The pilot's camera of a spraying drone needs a mount ahead of the centre body. It hangs from the underside of a horizontal plate. Take the middle of that plate's front edge, at its underside, as datum: x forward, z up.

The plate has two M3 holes at x -10, y ±7. A 7 mm spacer stands behind them at x -25, y 0. The camera's flat back stands at x 27. It is 72 mm wide and 26 mm high, centred at z -12, with M3 threads at y ±14, z -17 and its lead midway between them. Camera and lamps weigh about 60 g and reach 52 mm forward.

The mount passes through a slot 48 mm wide in the plastic cover. It meets rain, spray and rotor vibration. Make 300 a year.

An angle does the whole job: a foot under the plate and a face behind the camera. I cut it from 3 mm 5052-H32 sheet by laser and bend it once. This alloy takes the 3 mm inside radius, and 300 a year need no special tool. Tumbling takes off the burrs and anodising resists the spray.

The load is only 0.6 N, so the room sets the sizes. A width of 44 mm leaves 2 mm on each side in the cover's slot and over 6 mm of metal outside the camera's screw holes. The foot starts at x -18, which is 3.5 mm clear of the spacer. The face hangs to z -29, past the camera's lower edge. An 8 mm hole between the two screws lets the lead run straight back into the body.

The part in build123d (millimetres):

```python
"""Camera bracket. x forward, z up; the brief's datum, the middle of the plate's front edge at its underside, lies at (151, 0, 22)."""

from build123d import *

CLEAR = {3: 3.4, 4: 4.5, 5: 5.5, 6: 6.6}
SOCKET_SIDE = 44
PLATE_IN = SOCKET_SIDE / 2
BRACKET_T = 3
CAMERA_X, CAMERA_Z, CAMERA_SIZE = 178, 10, (48, 72, 26)
CAMERA_FOOT_X, CAMERA_FOOT_SCREW_X, CAMERA_BRACKET_W, CAMERA_SCREW_Y, CAMERA_LEAD_D = 133, 141, 44, 14, 8
CAMERA_SCREW_Z = 5


def rod(d, start, end):
    start, end = Vector(*start), Vector(*end)
    return Solid.make_cylinder(d / 2, (end - start).length, Plane(start, z_dir=end - start))


CAMERA_FOOT_SCREWS = [(CAMERA_FOOT_SCREW_X, -CAMERA_SCREW_Y / 2), (CAMERA_FOOT_SCREW_X, CAMERA_SCREW_Y / 2)]
CAMERA_HOLES = [(CLEAR[3], -CAMERA_SCREW_Y), (CAMERA_LEAD_D, 0), (CLEAR[3], CAMERA_SCREW_Y)]
CAMERA_BRACKET_LOW = CAMERA_Z - CAMERA_SIZE[2] / 2 - 4

top, face, low = PLATE_IN, CAMERA_X, CAMERA_BRACKET_LOW
with BuildPart() as bracket:
    with BuildSketch(Plane.XZ) as side:
        Polygon((CAMERA_FOOT_X, top - BRACKET_T), (face - BRACKET_T, top - BRACKET_T), (face - BRACKET_T, low), (face, low), (face, top), (CAMERA_FOOT_X, top), align=None)
        fillet(side.vertices().sort_by_distance((face, top, 0))[0], 2 * BRACKET_T)
        fillet(side.vertices().sort_by_distance((face - BRACKET_T, top - BRACKET_T, 0))[0], BRACKET_T)
    extrude(amount=CAMERA_BRACKET_W / 2, both=True)
    for x, y in CAMERA_FOOT_SCREWS:
        add(rod(CLEAR[3], (x, y, top - BRACKET_T), (x, y, top)), mode=Mode.SUBTRACT)
    for d, y in CAMERA_HOLES:
        add(rod(d, (face - BRACKET_T, y, CAMERA_SCREW_Z), (face, y, CAMERA_SCREW_Z)), mode=Mode.SUBTRACT)

result = bracket.part
```
